First gear on a small toy motor, wanted quiet and cheap at 100,000 a year.
- Motor shaft: 2.0 mm, knurled, standing 9.5 mm out of the motor's face. A wall takes up the first 1.6 mm.
- It drives an acetal gear of 32 teeth, module 0.5, 20 degrees, profile shift -0.3, and must reduce the speed 4:1.
- Centre distance 10.1 mm. The gear's teeth lie from 3 to 6 mm off the motor's face.
- 9,000 rpm at 1 mN m; 3 mN m when the motor stalls.
- Silicone grease, indoor temperatures. It must not slip on the shaft.

A 4:1 ratio against 32 teeth means eight teeth, and eight is few enough for the roots to become thin. I give the profile a shift of +0.3, matching the gear's -0.3, which thickens them.

The force is small: 3 mN m at a 2 mm pitch radius is 1.5 N even at stall. So the material is chosen for running, not strength. PA6 against acetal wears less and runs quieter than two gears of the same plastic, and it moulds complete with its bore.

The bore is 1.95 mm on the 2.0 mm knurled shaft, so the press fit carries the torque. About 0.55 mm of nylon remains between bore and tooth roots. The end that goes on first has a lead-in.

At 4.5 mm the pinion is wider than its partner's 3 mm. It overlaps on both sides, so the press depth isn't critical, and the extra length gives the shaft more grip.

The model, in CadQuery:

```python
"""Motor pinion. z = 0 is the end that goes on first; it stops 2.2 mm off the motor's face, and z runs away from the motor."""

import math
import cadquery as cq

MODULE = 0.5
PRESSURE = 20
SHIFT = 0.3
THINNING = 0.05
MOTOR_TEETH = 8
PINION_W = 4.5
TIGHT_BORE = 1.95


def polar(r, degrees):
    return r * math.cos(math.radians(degrees)), r * math.sin(math.radians(degrees))


def involute(angle):
    return math.tan(angle) - angle


def tooth_angle(count, shift, r):
    """Half the angle that a tooth takes up at a radius, in degrees."""
    pressure = math.radians(PRESSURE)
    there = math.acos(min(MODULE * count / 2 * math.cos(pressure) / r, 1))
    return math.degrees((math.pi / 2 + 2 * shift * math.tan(pressure) - THINNING / MODULE) / count + involute(pressure) - involute(there))


def spur(count, shift, width):
    """Involute teeth from z = 0 up, the first on +x."""
    pitch = MODULE * count / 2
    root, tip = pitch + (shift - 1.25) * MODULE, pitch + (shift + 0.95) * MODULE
    low = polar(pitch, PRESSURE)[0]
    profile = cq.Workplane("XY")
    for k in range(count):
        up, down = (
            [polar(r, 360 * k / count + s * tooth_angle(count, shift, r)) for r in (root, low, (low + tip) / 2, tip)]
            for s in (-1, 1)
        )
        profile = profile.lineTo(*up[0]) if k else profile.moveTo(*up[0])
        profile = (
            profile.lineTo(*up[1])
            .threePointArc(up[2], up[3])
            .lineTo(*down[3])
            .threePointArc(down[2], down[1])
            .lineTo(*down[0])
        )
    return profile.close().extrude(width)


def bore(length, d=TIGHT_BORE):
    """A shaft's bore, with a lead-in at z = 0."""
    r = d / 2
    return (
        cq.Workplane("XZ")
        .polyline([(0, 0), (r + 0.15, 0), (r, 0.3), (r, length), (0, length)])
        .close()
        .revolve(360, (0, 0, 0), (0, 1, 0))
    )


pinion = spur(MOTOR_TEETH, SHIFT, PINION_W).cut(bore(PINION_W + 1))

result = pinion
```
